- A free-running front wheel of a golf trolley; 4,000 are needed a year.
- Datum: outer face of the wheel is z 0, z outward along the axle, mm.
- Bearings: two 608 (8 x 22 x 7), at z −16 to −23 and −33 to −40, one fitted from each side.
- Tyre: a hard plastic ring, snapped on from behind. It needs a seat that tapers from 107 across at z −2.5 to 106 at −41, a lip 110 across in front of it and a bead 107 across behind it.
- Cap: a soft plug in the hub's mouth at z −7, with five fingers 4.6 wide that reach 19.5 from the axis.
- Load: 90 N standing on a slope, 270 N over bumps; about 220 rpm.
- Room: z 0 to −46.
- Rain, mud; visible from outside.

Five spokes join a hub to a rim, all in one PC-ABS moulding, tough enough for kerbs and clean on the visible side. Each spoke is a channel with 3 mm walls, open at the back. That gives it depth against bending without a thick section that would sink.

The bearing bores are fluted. Ten narrow ribs grip each bearing with 0.04 mm of crush per side, so small changes in moulding shrinkage bend the ribs and don't split the hub. A ridge between the bores, 10 mm long, sets the bearings' spacing, and each is pushed in from its own side until it lands there.

The tyre's seat lies between lip and bead and can't be drawn along the axle, so two side jaws form it. The mould parts behind the spokes, where the rim's bore steps out slightly. Five shallow notches at the hub's mouth take the cap's fingers.

The model, in build123d:

```python
"""Front wheel."""

import math
from build123d import *

def tan(angle):
    return math.tan(math.radians(angle))


BEARING_608 = (8, 22, 7, 12.5)
SPOKES = 5
FRONT_WIDTH, FRONT_RIM, FRONT_LIP, FRONT_BORE, FRONT_BACK = 44, 53, 55, 49.5, -26
FRONT_BEAD = (53.5, -41)
FRONT_CRUSH = 0.04
FRONT_SPOKE = [(10, 6, 9, -8), (52, 7.5, 11.5, -1.5)]
CAP_FINGER = (19.5, 4.6, 1.8)  # the cap has a finger on each spoke: reach, width and thickness
FRONT_HUB_R, FRONT_HUB, FRONT_BEARINGS = 14.5, (-7, -40), (-23, -40)  # the bearings' inner faces


def outline(corners):
    """A face in XY through corners (x, y) or (x, y, radius)."""
    turns = []
    for before, here, after in zip(corners[-1:] + corners[:-1], corners, corners[1:] + corners[:1]):
        p = Vector(*here[:2])
        if len(here) < 3 or not here[2]:
            turns.append((p,))
            continue
        a, b = ((Vector(*q[:2]) - p).normalized() for q in (before, after))
        half = math.acos(a.dot(b)) / 2
        reach = here[2] / math.tan(half)
        turns.append((p + a * reach, p + (a + b).normalized() * (here[2] / math.sin(half) - here[2]), p + b * reach))
    edges = []
    for turn, following in zip(turns, turns[1:] + turns[:1]):
        if len(turn) > 1:
            edges.append(Edge.make_three_point_arc(*turn))
        if (following[0] - turn[-1]).length > 1e-6:
            edges.append(Edge.make_line(turn[-1], following[0]))
    return Face(Wire(edges))


def inset(corners, by):
    """The same corners with every side moved inward; radii follow."""
    sense = math.copysign(1, sum(a[0] * b[1] - a[1] * b[0] for a, b in zip(corners, corners[1:] + corners[:1])))
    out = []
    for before, here, after in zip(corners[-1:] + corners[:-1], corners, corners[1:] + corners[:1]):
        p = Vector(*here[:2])
        a, b = (p - Vector(*before[:2])).normalized(), (Vector(*after[:2]) - p).normalized()
        q = p + Vector(-a.Y - b.Y, a.X + b.X) * (sense * by / (1 + a.dot(b)))
        radius = max(here[2] - by * math.copysign(1, sense * a.cross(b).Z), 0.3) if len(here) > 2 and here[2] else 0
        out.append((q.X, q.Y, radius))
    return out


def rectangle(x0, x1, y0, y1, r=0):
    return [(x0, y0, r), (x1, y0, r), (x1, y1, r), (x0, y1, r)]


def prism(corners, z0, z1, draft=0):
    """An outline that has its sizes at z0 and narrows toward z1 (or widens, if the draft is negative)."""
    face = Pos(0, 0, z0) * outline(corners)
    if not draft:
        return Solid.extrude(face, (0, 0, z1 - z0))
    far = Pos(0, 0, z1) * outline(inset(corners, abs(z1 - z0) * tan(draft)))
    return Solid.make_loft([face.outer_wire(), far.outer_wire()], ruled=True)


def block(x0, x1, y0, y1, z0, z1, r=0, draft=0):
    return prism(rectangle(x0, x1, y0, y1, r), z0, z1, draft)


def peg(x, y, z0, z1, d, draft=0):
    """A round of diameter d at z0 that narrows toward z1."""
    base, height = Plane((x, y, z0), z_dir=(0, 0, z1 - z0)), abs(z1 - z0)
    return Solid.make_cone(d / 2, d / 2 - height * tan(draft), height, base) if draft else Solid.make_cylinder(d / 2, height, base)


def turned(corners):
    """A half section, corners (r, z), turned about z."""
    return Solid.revolve(Plane.XZ * outline(corners), 360, Axis.Z)


def ring_of(shape, count, start=0):
    return [shape.rotate(Axis.Z, start + 360 * k / count) for k in range(count)]


def cut(*tools):
    add([solid for tool in tools for solid in (tool if isinstance(tool, list) else tool.solids())], mode=Mode.SUBTRACT)


def spoke(rows, back, wall=0):
    """One spoke along -y: a channel with rounded shoulders, open behind. With wall: the room in it."""
    wires = []
    for r, face, base, top in rows:
        lean = (base - face) / (top - back)
        corners = [(-base - lean * bool(wall), back - bool(wall)), (base + lean * bool(wall), back - bool(wall)), (face, top, 4.6), (-face, top, 4.6)]
        corners = [(x, low if k < 2 else z, *rest) for k, ((x, z, *rest), (_, low, *_)) in enumerate(zip(inset(corners, wall), corners))]
        wires.append((Plane.XZ.offset(r) * outline(corners)).outer_wire())
    return Solid.make_loft(wires, ruled=True)


def spoke_face(rows):
    """The plane of a spoke's face, y toward the hub, with its origin over the axle."""
    (r0, _, _, z0), (r1, _, _, z1) = rows
    return Plane((0, 0, z0 - r0 * (z1 - z0) / (r1 - r0)), x_dir=(1, 0, 0), z_dir=(0, z1 - z0, r1 - r0))


def front_wheel_hollows():
    return ring_of(spoke(FRONT_SPOKE, FRONT_BACK, 3) & turned([(FRONT_HUB_R, FRONT_BACK - 2), (FRONT_BORE + 0.8, FRONT_BACK - 2), (FRONT_BORE + 0.5, 0), (FRONT_HUB_R + 0.3, 0)]), SPOKES)


_, outside, width, _ = BEARING_608
(front, back), (near, far) = FRONT_HUB, FRONT_BEARINGS
r, step, (bead, behind) = outside / 2 - FRONT_CRUSH, FRONT_BORE + 0.9, FRONT_BEAD
with BuildPart() as wheel:
    add(ring_of(spoke(FRONT_SPOKE, FRONT_BACK) & peg(0, 0, 1, -50, 2 * FRONT_BORE + 3), SPOKES))
    add(turned([(FRONT_BORE + 0.5, -0.6), (FRONT_BORE + 1.1, 0), (FRONT_LIP - 0.6, 0), (FRONT_LIP, -0.6), (FRONT_LIP, -2.3), (FRONT_RIM + 0.5, -2.5), (FRONT_RIM, behind),
                (bead, behind - 0.2), (bead - 0.1, -FRONT_WIDTH), (step + 0.2, -FRONT_WIDTH), (step, FRONT_BACK), (FRONT_BORE, FRONT_BACK)]))
    add(turned([(0, front), (FRONT_HUB_R - 0.2, front), (FRONT_HUB_R + 0.2, FRONT_BACK), (FRONT_HUB_R - 0.1, FRONT_BACK), (FRONT_HUB_R - 0.4, back), (0, back)]))
    cut(*front_wheel_hollows())
    cut(*ring_of(spoke_face(FRONT_SPOKE).location * prism([(-1.2, -19, 1), (-1.8, -46, 1), (1.8, -46, 1), (1.2, -19, 1)], -1, 3, -20), SPOKES))
    cut(*ring_of(block(-CAP_FINGER[1] / 2 - 0.3, CAP_FINGER[1] / 2 + 0.3, -CAP_FINGER[0] - 0.3, -10, front, 0, 0.6, -3), SPOKES))
    cut(turned([(0, front), (r + 0.23, front), (r + 0.1, near + width), (r, near + width), (r, near), (r - 1.5, near), (r - 1.7, (near + far + width) / 2), (r - 1.5, far + width), (r, far + width), (r, back), (0, back)]))
    cut(*[flute for floor, mouth in ((near, front + 1), (far + width, back - 1)) for flute in ring_of(peg(r - 2.6, 0, floor, mouth, 6.6, -1), 2 * SPOKES)])  # the ribs between them grip the bearings

result = wheel.part
```
